- Two of these hold a skid plate inside each track of a small carrier. The skid keeps the track from wandering off its rollers.
- Each pin spans two upright beam walls, 102 mm apart inside, with a 12.5 mm hole in each for an M12 bolt.
- It goes in from below between the coated walls; a 1 mm shim at each end then fills the gap, or one of 0.5 or 1.5 mm where the walls' fold and coat have changed it.
- The skid is 6 mm steel plate, fixed for good at mid-length. Its eye is 40 mm across, with a hole cut to suit the pin.
- Load: on a 15° cross slope, up to 0.5 kN sideways on the skid's lower edge, 68 mm below the pins.
- Constant mud and water.
- 80 a year.

The length follows from the gap: 102 less two shims is 100 mm, which leaves 2 mm of play while the pin goes up between the walls. A 1.5 mm chamfer on each end guides it in and spares the paint.

Strength hardly matters. If one pin took the whole 0.5 kN x 68 mm = 34 Nm, a 22 mm bar would see 34,000 / 1,045 = 33 MPa. The diameter is set by the thread: 22 mm leaves 5 mm of wall round an M12, and a flat ring for the shim to bear on.

S355 suits the weld to the skid. Bright bar needs no turning along its length, so the work is facing, chamfering and tapping. Each end is drilled 27 deep and threaded for 22, which leaves about 40 mm solid in the middle, where the skid is welded.

The part in CadQuery (millimetres):

```python
"""Skid pin."""

import cadquery as cq

WHEEL_PACK = 100
PACK_LEAD_IN = 1.5
AXLE_THREAD, AXLE_TAP = 12, (22, 27)  # depth of the thread, and of its drilled hole
SKID_PIN_D = 22


def half_section(*points, both=False):
    """The section (radius, z) of a round piece; both: mirrored about z = 0."""
    mirrored = [(r, -z) for r, z in reversed(points)] if both else []
    return cq.Workplane("XZ").polyline([*points, *mirrored]).close()


def tapped_end(thread, core, end, way, tap, drill):
    """Section points of a tapped centre hole, from the drill's point out to the end face."""
    return [
        (0, end - way * (drill + 0.3 * core)),
        (core / 2, end - way * drill),
        (core / 2, end - way * tap),
        (thread / 2, end - way * tap),
        (thread / 2, end),
    ]


def axle(d, length, lead_in):
    """Stands still between two plates, with an M12 bolt in each end."""
    r, end = d / 2, length / 2
    return half_section(
        *tapped_end(AXLE_THREAD, 10.2, end, 1, *AXLE_TAP),
        (r - lead_in, end),
        (r, end - lead_in),
        both=True,
    ).revolve(360, (0, 0), (0, 1))


def make_skid_pin():
    return axle(SKID_PIN_D, WHEEL_PACK, PACK_LEAD_IN)


result = make_skid_pin()
```
